Two Hall thrusters sit side by side at the end of a satellite's arm. Design what carries them there; we need four a year.

Origin: where the arm's axis meets the back of your part; the thrusters sit on its front. The thrusters' centres lie 125 mm to either side. Each weighs 11 kg, has a 200 mm round body and a 6 mm thick foot, and takes four M5 × 12 screws on a 170 mm square. Its cable and xenon line enter the back at its centre and need a free circle of 45 mm.

The arm is a 6061 tube of 50 × 3 mm. It meets the back at 30 degrees from square, and leans at right angles to the row of thrusters. Its end must vent into space here.

Thrust is only 0.3 N. Launch is what counts: 6 g on each thruster, which is 650 N.

Everything bolts to one plane, so a flat plate will do. I take 8 mm 6061-T6, cut by laser, with the screw holes drilled in a jig and tapped; the tube, mitred at 30 degrees, is welded to its back.

The plate is 460 × 210 mm with 20 mm corners, 5 mm beyond the thrusters' bodies all round. The M5 screws pass the 6 mm foot and engage 6 mm of thread, so their tips stay inside the plate.

At launch each thruster pulls 100 mm outside the tube's edge: 650 × 0.1 = 65 N m. Over the plate's whole width that is 65,000 / (210 × 8² / 6) = 29 MPa. It will be higher right beside the tube, so the weld there is the place to test.

A 50 mm hole behind each thruster lets the cable and the xenon line in. A 10 mm hole in the middle vents the tube.

CAD program (FreeCAD, mm):

```python
"""Thruster plate."""

import FreeCAD as App
import Part
from FreeCAD import Vector

THRUSTER_D = 200
THRUSTER_SPREAD = 125
THRUSTER_HOLES = 170
THRUSTER_PLATE_T = 8


def on_corners(length, width):
    return [Vector(i * length / 2, j * width / 2, 0) for i in (-1, 1) for j in (-1, 1)]


def slab(length, width, thickness, radius):
    plate = Part.makeBox(length, width, thickness, Vector(-length / 2, -width / 2, 0))
    uprights = [e for e in plate.Edges if abs(e.CenterOfMass.z - thickness / 2) < 1e-4]
    return plate.makeFillet(radius, uprights)


CENTRE = [Vector(0, 0, 0)]
THRUSTERS = [Vector(0, side * THRUSTER_SPREAD, 0) for side in (-1, 1)]

outline = slab(THRUSTER_D + 10, 2 * THRUSTER_SPREAD + THRUSTER_D + 10, THRUSTER_PLATE_T, 20)
screws = [thruster + corner for thruster in THRUSTERS for corner in on_corners(THRUSTER_HOLES, THRUSTER_HOLES)]

holes = [
    Part.makeCylinder(d / 2, THRUSTER_PLATE_T + 2, place - Vector(0, 0, 1))
    for d, places in ((5, screws), (50, THRUSTERS), (10, CENTRE))
    for place in places
]

result = outline.cut(holes)
Part.show(result)
```
